- Middle of a rover's front end: closes the hull and carries about 1 kg of sensors. Five a year; rain, sun, knocks.
- Datum: rover's middle on the ground; x across, y forward, z up.
- Deck underside z 477, notched for x ±119 from y 302 forward; its front edge is y 488.
- Hull's sloping front ends at y 484, z 360.
- Cross tube, 25 square: front face y 294.5; M4 screws come through it at x ±70, z 464.5.
- Sensor panel, 3 thick: top face passes y 302, z 480 and falls 13.5° forward. Eight M4 at x ±94, ±92, ±81, ±68, set 12, 64, 116, 168 down the slope. Leads pass below it; it must seal.
- Side fascias, glued at x ±120: tongues 76 × 6, 4 long, centred y 478, z 418.
- Dome camera on the front, z 390: three M4 on a 50 circle, one straight below, and a USB lead that goes in plug first.
- A Wi-Fi antenna sits behind the front wall.

A sloping seat between two banks, a front wall and flanges facing four ways would take many bent and welded pieces in sheet. At five a year no mould pays either, so it is printed in PA12 with 3 mm walls. Nylon also lets the antenna's signal through.

The panel lies on a seat 3 mm below the slope's face. Round the window runs a groove 7 wide and 2 deep for a 3 mm foam frame, which the panel squeezes by a third. Bosses with 5 mm holes take M4 brass inserts, since threads cut in nylon would wear with each opening. The rear ledge has two more for the cross tube's screws, with webs up to the ramp.

The front wall reaches down to z 352 and so laps 8 mm over the hull's edge. Glue flanges at both sides have slots with 0.2 mm of play round the fascias' tongues.

Between the rear ledge and the fascias the banks' tops alone would give the deck a lap of only 1 mm, from x 119 to 120, which is too little for sealant to keep the rain out. So each bank has a lip 3 mm thick under the deck, out to x 130, which makes the lap 11 mm. The fascias' back edges sweep rearward by 21°, from y 468 at x 120 to y 464 at x 130; the lips' front ends follow them 0.5 mm short, and sealant fills that gap.

The hole for the dome camera's lead is 20 mm, since its USB plug, about 16 × 8 mm and so 18 across its corners, won't pass a 16 mm one.

CAD program (CadQuery, mm):

```python
"""Nose. It points to -y here, so the brief's y is this program's -y; the origin is the same."""

from math import cos, radians, sin, tan
import cadquery as cq

BOTH = (1, -1)
CLEAR = {3: 3.4, 4: 4.5, 5: 5.5, 6: 6.6, 8: 9, 10: 11}  # clearance holes
INSERT_D, INSERT_L = 5, 6  # M4 heat-set inserts: the hole's diameter, and the insert's length
TUBE = 25
TUBE_Y = 282
DECK_Z = 480
SHELL_T = 3
UNDER_Z = DECK_Z - SHELL_T
END_Y = 488
CREASE_X = 120
WALL = 3
RETURN = 20
CHIN_Z = 352
RAMP_Y = 302
RAMP_ANGLE = 13.5
BANK_ANGLE = 46
PANEL_T = 3
PANEL_SCREWS = [(s * x, -down) for s in BOTH for x, down in ((94, 12), (92, 64), (81, 116), (68, 168))]
JOINT_Z, JOINT_T, TONGUE_W, TONGUE_L, TONGUE_Z, TONGUE_PLAY = 364, 4, 6, 76, 418, 0.2
LIP_X, LIP_GAP, SWEEP = 130, 0.5, 21  # lips under the deck; the side fascias' sweep
TIE_X = 70
WINDOW_DOWN, WINDOW_IN, GROOVE_FROM, GROOVE_W, GROOVE_DEEP = (176, 12), (30, 38), 1.5, 7, 2
DOME_Z = 390
DOME_PCD = 50


def toward(point, length, angle):
    return point[0] + length * cos(radians(angle)), point[1] + length * sin(radians(angle))


def circle_of(pcd, count=4, first=45):
    return [toward((0, 0), pcd / 2, first + 360 * k / count) for k in range(count)]


def mirrored(half):
    """An outline from its half at positive x."""
    return [*half, *((-x, y) for x, y in reversed(half) if x)]


def discs(points, diameter, plane):
    return cq.Workplane(plane).pushPoints(points).circle(diameter / 2)


def block(x, y, z, width, length, height):
    """A box that stands on z."""
    return cq.Workplane("XY", origin=(x, y, z)).box(width, length, height, centered=(True, True, False))


def holes(points, diameter, plane, depth):
    """Holes that reach depth to both sides of plane."""
    return discs(points, diameter, plane).extrude(depth, both=True)


RAMP = cq.Plane(
    origin=(0, -RAMP_Y, DECK_Z),
    xDir=(1, 0, 0),
    normal=(0, -sin(radians(RAMP_ANGLE)), cos(radians(RAMP_ANGLE))),
)
SEAT = cq.Workplane(RAMP).workplane(offset=-PANEL_T).plane


def bank_x(down):
    """Half the width of the ramp's floor."""
    return CREASE_X - down * sin(radians(RAMP_ANGLE)) / tan(radians(BANK_ANGLE))


def valley(depth):
    """The room above the ramp's seat and its two banks, taken depth further into the piece."""
    x, run = CREASE_X + depth / sin(radians(BANK_ANGLE)), 80
    banks = mirrored([(x - run / tan(radians(BANK_ANGLE)), DECK_Z - run), (x, DECK_Z)])
    above = cq.Workplane(SEAT).workplane(offset=-depth).rect(1000, 1000).extrude(500)
    return (
        cq.Workplane("XZ", origin=(0, -END_Y - 1, 0))
        .polyline(banks)
        .close()
        .extrude(-(END_Y - TUBE_Y))
        .intersect(above)
    )


def window(grown=0):
    """The opening in the ramp, grown all round."""
    half = [(bank_x(down) - inset, -down) for down, inset in zip(WINDOW_DOWN, WINDOW_IN)]
    return cq.Workplane(SEAT).polyline(mirrored(half)).close().offset2D(-6).offset2D(6 + grown)


def slot(x):
    """The slot that a side fascia's tongue is glued into"""
    return (
        cq.Workplane("YZ", origin=(x, 0, 0))
        .center(-END_Y + RETURN / 2, TONGUE_Z)
        .slot2D(TONGUE_L + 2 * TONGUE_PLAY, TONGUE_W + 2 * TONGUE_PLAY, 90)
        .extrude(JOINT_T, both=True)
    )


def lip_front(x):
    """How far forward a lip reaches at x: just short of the side fascia's swept back edge."""
    return END_Y - RETURN - LIP_GAP - (x - CREASE_X) * tan(radians(SWEEP))


def end_frame():
    """Front wall, ramp between two banks, and the ledge that is screwed to the cross tube."""
    back = TUBE_Y + TUBE / 2
    tie = cq.Plane.named("XZ", origin=(0, -back, 0))
    ties = [(s * TIE_X, UNDER_Z - TUBE / 2) for s in BOTH]
    frame = (
        valley(WALL)
        .intersect(block(0, -(END_Y + back) / 2, CHIN_Z, 2 * CREASE_X, END_Y - back, UNDER_Z - CHIN_Z))
        .union(block(0, -END_Y + WALL / 2, CHIN_Z, 2 * CREASE_X, WALL, UNDER_Z - CHIN_Z))
        .union(block(0, -back - JOINT_T / 2, UNDER_Z - TUBE, 2 * CREASE_X, JOINT_T, TUBE))
    )
    for s in BOTH:  # glue flanges for the side fascias
        flange = block(
            s * (CREASE_X - JOINT_T / 2), -END_Y + RETURN / 2, JOINT_Z, JOINT_T, RETURN, UNDER_Z - JOINT_Z
        )
        frame = frame.union(flange).cut(slot(s * CREASE_X))
    root = CREASE_X - JOINT_T
    for s in BOTH:  # lips that widen the deck's lap for the sealant
        lip = [(root, back), (LIP_X, back), (LIP_X, lip_front(LIP_X)), (root, lip_front(root))]
        frame = frame.union(
            cq.Workplane("XY", origin=(0, 0, UNDER_Z))
            .polyline([(s * x, -y) for x, y in lip])
            .close()
            .extrude(-WALL)
        )
    frame = frame.union(discs(ties, 12, tie).extrude(12))
    for x, z in ties:  # webs from the bosses up to the ramp
        frame = frame.union(block(x, -back - 6, z, 12, 12, TUBE / 2))
    return (
        frame.union(discs(PANEL_SCREWS, 11, SEAT).extrude(-INSERT_L - 4))
        .union(window(GROOVE_FROM + GROOVE_W + 2).extrude(-GROOVE_DEEP - WALL))
        .cut(valley(0))
        .cut(window(GROOVE_FROM + GROOVE_W).extrude(-GROOVE_DEEP))  # the gasket's groove
        .union(window(GROOVE_FROM).extrude(-GROOVE_DEEP))
        .cut(window().extrude(2 * WALL, both=True))
        .cut(holes(PANEL_SCREWS, INSERT_D, SEAT, INSERT_L + 2))
        .cut(holes(ties, INSERT_D, tie, INSERT_L + 2))
    )


FACE = cq.Plane.named("XZ", origin=(0, -END_Y, 0))
DOME_SCREWS = [(x, DOME_Z + z) for x, z in circle_of(DOME_PCD, 3, -90)]

nose = (
    end_frame()
    .cut(holes(DOME_SCREWS, CLEAR[4], FACE, WALL))
    .cut(holes([(0, DOME_Z)], 20, FACE, WALL))  # the dome camera's USB plug passes it
)

result = nose
```
